A rack-mounted instrument case has two side walls 207 mm apart. A cross member at each of its four corners joins them and holds the edge of an end panel. Sizes run inward from the case's end face (depth) and the cover's outer face (height).

- Walls: an M3 countersunk screw through each, at depth 8.2, height 6, reaching 5.2 mm past the wall.
- Panel: 2 mm sheet, outer face at depth 2, edge at height 1.7. It must not rattle.
- Foam tape, 5 wide and 1.5 thick, presses the panel outward from behind, squeezed to 1 mm. Its middle is at height 5.
- Cover: 2 mm thick, starting at depth 7.8. It rests on the walls, and the gap at its end must be backed.
- Room: 12 mm deep, 12 mm high.
- Pull at each end: 30 N.
- Earthed through the walls.
- Indoor air.
- 800 a year, one version for all corners.

The groove, cover backing and screw seats all run straight from wall to wall, so one extruded 6063 section provides them. It is cut to 207 mm and tapped at both ends. Both ends are alike, so turning it round serves every corner.

The groove is 3 mm wide: 2 for the panel and 1 for the squeezed tape. Its outer lip reaches height 3 and overlaps the panel by 1.3 mm. The face behind the tape stays flat up to height 7.5, where the corner rounding begins, so all 5 mm of tape is supported.

The screw port is a 2.5 mm bore with a 1.4 mm slit, which spares the die a closed hollow. About five sixths of the M3 thread remains. At 30 N its shear is 30 / (π × 3 × 5.2 × 0.5 × 0.84) = 1.5 MPa. The tapping is 8 mm deep, so the screw can't bottom.

The ledge under the cover lies at height 2.2, leaving 0.2 mm so that the cover seats on the walls. The rail is anodised, with the threads kept bare because the end screws carry the earth.

The model, in CadQuery:

```python
"""Rail."""

import cadquery as cq

WIDTH = 213
WALL = 3
SHEET = 2
RECESS = 2
INNER = WIDTH - 2 * WALL
PANEL_BACK = RECESS + SHEET
RAIL_FACE, RAIL_LIP, RAIL_WEB = 7.5, 3, 1.4
RAIL_DEEP, RAIL_HIGH, PORT_Y, PORT_Z, PORT_SLIT = 11.5, 9.5, 8.2, 6, 1.4  # screw port
PAD_ROOM = 1
M3_CORE = 2.5
M3_THREAD = 8


def rail_section():
    """x inward from the end of the case, y inward from the cover's face."""
    return (
        cq.Workplane("YZ")
        .polyline([
            (0, 0),
            (RAIL_FACE, 0),
            (RAIL_FACE, SHEET + 0.2),
            (RAIL_DEEP, SHEET + 0.2),
            (RAIL_DEEP, RAIL_HIGH),
            (PANEL_BACK + PAD_ROOM, RAIL_HIGH),
            (PANEL_BACK + PAD_ROOM, RAIL_WEB),
            (RECESS, RAIL_WEB),
            (RECESS, RAIL_LIP),
            (0, RAIL_LIP),
        ])
        .close()
    )


rail = rail_section().extrude(INNER / 2, both=True).edges("|X and >Z").fillet(2)

port = (
    cq.Workplane("YZ")
    .moveTo(PORT_Y, PORT_Z)
    .circle(M3_CORE / 2)
    .extrude(INNER / 2, both=True)
)
slit = (
    cq.Workplane("YZ")
    .moveTo(PORT_Y, PORT_Z + RAIL_HIGH / 2)
    .rect(PORT_SLIT, RAIL_HIGH)
    .extrude(INNER / 2, both=True)
)
thread = (
    cq.Workplane("YZ", origin=(INNER / 2 - M3_THREAD, 0, 0))
    .moveTo(PORT_Y, PORT_Z)
    .circle(3 / 2)
    .extrude(M3_THREAD)
)

result = rail.cut(port).cut(slit).cut(thread).cut(thread.mirror("YZ"))
```
